We need 60,000 a year of the outer housing half for a classroom robot's wheel drive. The gears are stacked in it during assembly. Datum: output-shaft axis at the joint face; −x toward the motor, heights measured outward.

- Shaft: 5.48 mm at height 8.0; 200 rpm, about 25 N when blocked. Its gear ends at 7.9.
- Gear pin, 2 mm, at (−11.25, 0): ends at 10.3 and must stay put while gears are threaded on.
- Inner half: 1.5 mm pegs, 1.8 mm high, at (8.4, ±8.4) and (−6.5, ±9.4); 1.7 mm screws with 3.2 mm heads at (−22.9, ±5.6).
- Motor along x, centred on the joint: can 20 × 15 mm, front at x = −25.2, 6 mm nose.
- M3 screws and 5.5 mm nuts at (−20.7, ±8.65). Deck edges reach height 9.95, 11.5 mm above and below the axis; the nuts must turn freely.
- Elastic motor strap hooks on at x = −32.
- Wheel hub from height 12.95.

Stacking gears by hand calls for an open tray with its axles already upright, so this half holds the pin. The bore is 1.98 mm, a press fit about 1.9 mm long between the chamfers. The wall is too thin for that, so a 4 mm bump outside gives the depth and still ends at 11.3, short of the wheel.

It is injection moulded in ABS, which holds the axis spacing, with main walls of 1.0 to 1.2 mm and 0.5° draft. Some short walls are thinner: 0.8 mm round the peg holes, and only 0.4 mm between each small screw's head recess and the M3 hole beside it. The shaft's bore is 5.6 mm, 0.12 mm over the shaft, and 1.3 mm long. Less its chamfer, it carries 25 / (5.6 × 1.1) = 4 MPa when blocked. A low ring round it stops the gear with 0.1 mm of play.

A nut's corners reach 8.65 + 3.2 = 11.8 mm from the axis, past the decks' inner faces. Pads 0.9 mm high lift the nuts to 10.2, clear of the deck edges, so they need no set angle. The small screws' heads are sunk 1.2 mm.

The part in CadQuery (millimetres):

```python
"""Gear cover. The outboard half, in which the gears are stacked, with the bump that holds the gear pin."""

from math import copysign, radians, tan
import cadquery as cq

DRAFT = 0.5
SLOPE = tan(radians(DRAFT))
NUT_AF = 5.5
MOUNT_X, MOUNT_Y, MOUNT_D = -20.7, 8.65, 3.1  # TT gearmotor mounting holes, from its output shaft


def both_sides(*spots):
    """Each spot and its mirror image about the x axis."""
    return [(x, side * y, *rest) for x, y, *rest in spots for side in ((1, -1) if y else (1,))]


STAGES = [(9, 28), (9, 36), (20, 25), (9, 28)]
MODULES = [0.5, 0.5, 0.5, 0.6]
PIN_X = -MODULES[1] * sum(STAGES[1]) / 2
PIN_D = 2
PIN_TOP = 10.3
PIN_GRIP = 0.02  # the pin is pressed into the cover, and its other end is a push fit in the case
SHAFT_PLAY = 0.12
END_PLAY = 0.1  # at the faces of a gear stack
LEAD_IN, SMALL_LEAD_IN = 0.4, 0.2  # the round on the hook's lip; the chamfers of bores and the nut pads' inset from the edge
OUTPUT_Z, OUTPUT_FACE = 4.2, 3.7
STACK_TOP = OUTPUT_Z + OUTPUT_FACE
SHAFT_D = 5.4
SHAFT_L = 36.6
SHAFT_SEAT_L = 6  # both ends of the shaft keep SHAFT_D without draft over this length
CASE_FRONT, CASE_REAR, NECK_END = 11.25, -25.2, -37.4
CASE_H, CASE_T, CASE_R, CASE_WALL, CASE_EDGE = 22.5, 9.3, 4.5, 1.2, 0.5
NECK_T = 8.6
NOSE_TAB_L, NOSE_TAB_W, NOSE_TAB_T, NOSE_HOLE_D = 5, 5, 1.35, 2.8
BUMP_D, BUMP_H = 4, 2
CASE_SCREWS = both_sides((-22.9, 5.6))
CASE_SCREW_D = 1.7
CASE_SCREW_HEAD_D = 3.2
CASE_SCREW_SINK = 1.2
CORE_HOLES, CORE_HOLE_D, CORE_HOLE_L = both_sides((-23.6, 9.6)), 1.4, 4
PEGS, PEG_D, PEG_H, PEG_PLAY = both_sides((8.4, 8.4), (-6.5, 9.4)), 1.5, 1.8, 0.15
MOUNT_BOSS_R = 2.6
SCREW_BOSS_R = 2.2
PEG_BOSS_R = 1.65
NUT_SEAT_H = 0.9  # pads under the motor nuts put them beyond the decks' edges, where they may stand at any angle
LUG_X, LUG_W, LUG_LIP, LUG_GAP, LUG_TOP, LUG_WINDOW = -32, 5, 0.8, 10, 11.2, 2.4
LUG_RAMP, LUG_ROUND = 3.2, 1.5  # the hook's back rises from the neck and rounds over into its top
SEAT_TOP = CASE_T + NUT_SEAT_H
MOTOR_D = 20
MOTOR_AF = 15
MOTOR_PLAY = 0.1
MOTOR_NOSE_D = 6


def draft_pin(d, length, spot, down=False):
    """A round pin or cored hole of diameter d where it starts, narrowing along its length."""
    direction = cq.Vector(0, 0, -1 if down else 1)
    return cq.Solid.makeCone(d / 2, d / 2 - length * SLOPE, length, cq.Vector(*spot), direction)


def lead_in(d, size, spot):
    """The chamfer at the mouth of a bore of diameter d, which runs up from here."""
    return cq.Solid.makeCone(d / 2 + size, d / 2 - size, 2 * size, cq.Vector(*spot), cq.Vector(0, 0, 1))


def flatted(d, across):
    """A circle with two flats that face +y and -y."""
    return cq.Sketch().circle(d / 2).rect(d + 1, across, mode="i")


def shaft_d(z):
    """The output shaft's diameter: SHAFT_D along the seat at each end, and drafted from there toward the gear."""
    from_end = SHAFT_L / 2 - z if z > OUTPUT_Z else SHAFT_L / 2 + z
    return SHAFT_D + 2 * SLOPE * max(0, from_end - SHAFT_SEAT_L)


def case_outline(inset=0):
    return (
        cq.Sketch()
        .push([((CASE_FRONT + CASE_REAR) / 2, 0)])
        .rect(CASE_FRONT - CASE_REAR - 2 * inset, CASE_H - 2 * inset)
        .reset()
        .vertices(">X")
        .fillet(CASE_R - inset)
        .reset()
    )


def gear_room():
    """The room for the gears, round the bosses of pegs and screws."""
    plan = case_outline(CASE_WALL).push(PEGS).circle(PEG_BOSS_R, mode="s").reset()
    for spots, r in ((both_sides((MOUNT_X, MOUNT_Y)), MOUNT_BOSS_R), (CASE_SCREWS, SCREW_BOSS_R)):
        # each boss runs out into the rear corner
        boss = cq.Sketch().rect(CASE_H, CASE_H).vertices().fillet(r).reset().faces().val()
        centres = [(x + r - CASE_H / 2, y + copysign(CASE_H / 2 - r, y)) for x, y in spots]
        plan = plan.push(centres).each(lambda loc: boss.moved(loc), mode="s").reset()
    outline = plan.clean().reset().faces().val().outerWire()
    outline = outline.offset2D(-CASE_EDGE)[0].offset2D(CASE_EDGE)[0]
    return cq.Workplane("XY").add(outline).toPending().extrude(CASE_T - CASE_WALL, taper=DRAFT)


def motor_room():
    """The pocket for the can, open at the neck's end, and the seat that the two halves close on the motor's nose, without play."""
    can = (
        cq.Workplane("YZ", origin=(CASE_REAR + 1, 0, 0))
        .placeSketch(flatted(MOTOR_D + 2 * MOTOR_PLAY, MOTOR_AF + 2 * MOTOR_PLAY))
        .extrude(NECK_END - CASE_REAR - 3)
    )
    limits = cq.Workplane("XY", origin=(CASE_REAR - 15, 0, 0)).rect(30, 30).extrude(CASE_T, taper=DRAFT)
    nose = (
        cq.Workplane("YZ", origin=(CASE_REAR, 0, 0))
        .circle(MOTOR_NOSE_D / 2)
        .extrude(1.5 * CASE_WALL, both=True)
    )
    return can.intersect(limits).union(nose)


def lug_window():
    """The opening through which the underside of the strap's hook is moulded."""
    return cq.Workplane("XY", origin=(LUG_X, 0, MOTOR_AF / 2)).box(
        LUG_WINDOW, LUG_W, LUG_GAP - MOTOR_AF / 2, centered=(False, True, False)
    )


def housing_half(nut_seats):
    neck = (
        cq.Workplane("YZ", origin=(CASE_REAR + 1, 0, 0))
        .placeSketch(flatted(CASE_H - 0.1, 2 * NECK_T))
        .extrude(NECK_END - CASE_REAR - 2)
        .intersect(cq.Workplane("XY", origin=(NECK_END + 15, 0, 0)).rect(30, 30).extrude(CASE_T, taper=DRAFT))
    )
    nose_tab = (
        cq.Workplane("XY", origin=(CASE_FRONT, 0, 0))
        .rect(2 * NOSE_TAB_L, NOSE_TAB_W)
        .extrude(NOSE_TAB_T)
        .edges("|Z")
        .fillet(CASE_EDGE)
        .pushPoints([(NOSE_TAB_L / 2, 0)])
        .circle(NOSE_HOLE_D / 2)
        .cutBlind(NOSE_TAB_T)
    )
    hook = (  # the strap's end rides up its back and drops in under its lip
        cq.Workplane("XZ")
        .polyline([
            (LUG_X - LUG_RAMP, NECK_T),
            (LUG_X + LUG_LIP, NECK_T),
            (LUG_X + LUG_LIP, LUG_TOP),
            (LUG_X - LUG_RAMP + LUG_TOP - NECK_T, LUG_TOP),
        ])
        .close()
        .extrude(LUG_W / 2, both=True)
        .edges(">X and >Z")
        .fillet(LEAD_IN)
        .edges("|Y and >Z")
        .edges("<X")
        .fillet(LUG_ROUND)
    )
    half = (
        cq.Workplane("XY")
        .placeSketch(case_outline())
        .extrude(CASE_T, taper=DRAFT)
        .faces(">Z")
        .edges()
        .fillet(CASE_EDGE)
        .union(neck)
        .union(nose_tab)
        .union(hook)
        .cut(gear_room())
        .cut(motor_room())
        .cut(lug_window())
    )
    seat_plane = cq.Workplane("XY", origin=(0, 0, CASE_T - CASE_EDGE))
    pads = seat_plane.pushPoints(nut_seats).circle(NUT_AF / 2).extrude(CASE_EDGE + NUT_SEAT_H)
    within = (
        cq.Workplane("XY", origin=(0, 0, CASE_T - CASE_EDGE))
        .placeSketch(case_outline(SMALL_LEAD_IN))
        .extrude(CASE_EDGE + NUT_SEAT_H)
    )
    half = half.union(pads.intersect(within))
    for x, y in both_sides((MOUNT_X, MOUNT_Y)):
        half = half.cut(draft_pin(MOUNT_D + 2 * SEAT_TOP * SLOPE, SEAT_TOP, (x, y, SEAT_TOP), down=True))
    for x, y in CORE_HOLES:
        half = half.cut(draft_pin(CORE_HOLE_D, NUT_SEAT_H + CORE_HOLE_L, (x, y, SEAT_TOP), down=True))
    return half


half, floor, thrust = housing_half(both_sides((MOUNT_X, MOUNT_Y))), CASE_T - CASE_WALL, STACK_TOP + END_PLAY
bump = cq.Workplane(obj=draft_pin(BUMP_D, BUMP_H, (PIN_X, 0, CASE_T))).faces(">Z").edges().fillet(CASE_EDGE)
cover = half.union(bump)
for x, bore, top in ((0, shaft_d(thrust) + SHAFT_PLAY, CASE_T), (PIN_X, PIN_D - PIN_GRIP, PIN_TOP)):
    spot = (x, 0, thrust)
    cover = (
        cover
        .union(cq.Workplane("XY", origin=spot).circle(bore / 2 + CASE_WALL).extrude(floor - STACK_TOP))
        .cut(cq.Workplane("XY", origin=spot).circle(bore / 2).extrude(top - thrust))
        .cut(lead_in(bore, SMALL_LEAD_IN, spot))
    )
for x, y in PEGS:
    cover = cover.cut(draft_pin(PEG_D + PEG_PLAY, PEG_H + 0.5, (x, y, 0)))
    cover = cover.cut(lead_in(PEG_D + PEG_PLAY, SMALL_LEAD_IN, (x, y, 0)))
for x, y in CASE_SCREWS:
    cover = cover.cut(draft_pin(CASE_SCREW_D + 0.3, CASE_T, (x, y, 0)))
    cover = cover.cut(draft_pin(CASE_SCREW_HEAD_D + 0.2, NUT_SEAT_H + CASE_SCREW_SINK, (x, y, SEAT_TOP), down=True))

result = cover
```
